A walking toy needs a roof and a sloping face to brace its two walls, and one shape should serve for both, 200,000 a year. The walls are 2.5 mm thick with inner faces 60 mm apart, and each offers two tabs, 6.5 mm wide at 11.5 mm pitch, with a slit between them for a 2 mm screw under a 6 mm washer head. As the roof it carries a battery holder of up to 55 g, which a child may press down with 50 N, on a 25 x 18 mm adhesive pad, with a socket reaching 10.7 mm behind the middle taped beneath; as the face it carries two 20 mm discs, 30 mm apart. Rivet heads sweep past 37.5 mm from the middle on each side.

Roof and face meet the walls in the same way, so one laser-cut board in 2.5 mm plywood does both jobs and cannot be mixed up by the builder.

At 68 mm long it ends 34 mm from the middle, 3.5 mm short of the sweeping rivets. At 22 mm wide it leaves 1 mm above and below the 20 mm discs and 2 mm beside the pad.

Each end has two slots of 6.75 x 2.75 mm, which give the tabs 0.25 mm of play, and a 2.2 mm screw hole between them. The washer head spans the hole and reaches over the tabs' inner ends. A 50 N press on the pad bends the board with 25 × 25 / 22.9 mm³ = 27 MPa, which needs a test. The face grain runs along the 68 mm, as the program notes for the cutting drawing, so the outer plies of a three-ply board carry the press, with 27.3 × 27 / 26 = 28 MPa. With the face grain across the board, the core would carry the press alone, with a ninth of the section modulus, and break at 9 × 27.3 = 245 MPa, where basswood bears about 60 MPa.

The price of the short board is a strip of only 1.4 mm outside each slot, and only the core's grain runs along that strip. The screw clamps the board down, but a careless builder can break that strip by levering the board off.

CAD program (build123d, mm):

```python
"""Cross board."""

from build123d import *

PLY = 2.5  # basswood model ply
INSIDE = 60  # between the walls
BOARD_LENGTH, BOARD_WIDTH = 68, 22  # roof and face; the plywood's face grain runs along the length
TAB, TAB_PITCH, TAB_PLAY = 6.5, 11.5, 0.25  # a pair of tabs has a screw between them
NIB = (0.6, 0.4)
SCREW_HOLE = 2.2


def slot_pair():
    """Slots for two tabs, and the screw's hole between them."""
    with BuildSketch() as slots:
        with GridLocations(TAB_PITCH, 0, 2, 1):
            Rectangle(TAB + TAB_PLAY, PLY + TAB_PLAY)
        Circle(SCREW_HOLE / 2)
    return slots.sketch


slots = slot_pair()
with BuildPart() as board:
    with BuildSketch():
        Rectangle(BOARD_LENGTH, BOARD_WIDTH)
        with GridLocations(0, BOARD_WIDTH, 1, 2):
            Rectangle(*NIB)
        with GridLocations(INSIDE + PLY, 0, 2, 1):
            add(slots, rotation=90, mode=Mode.SUBTRACT)
    extrude(amount=PLY)

result = board.part
```
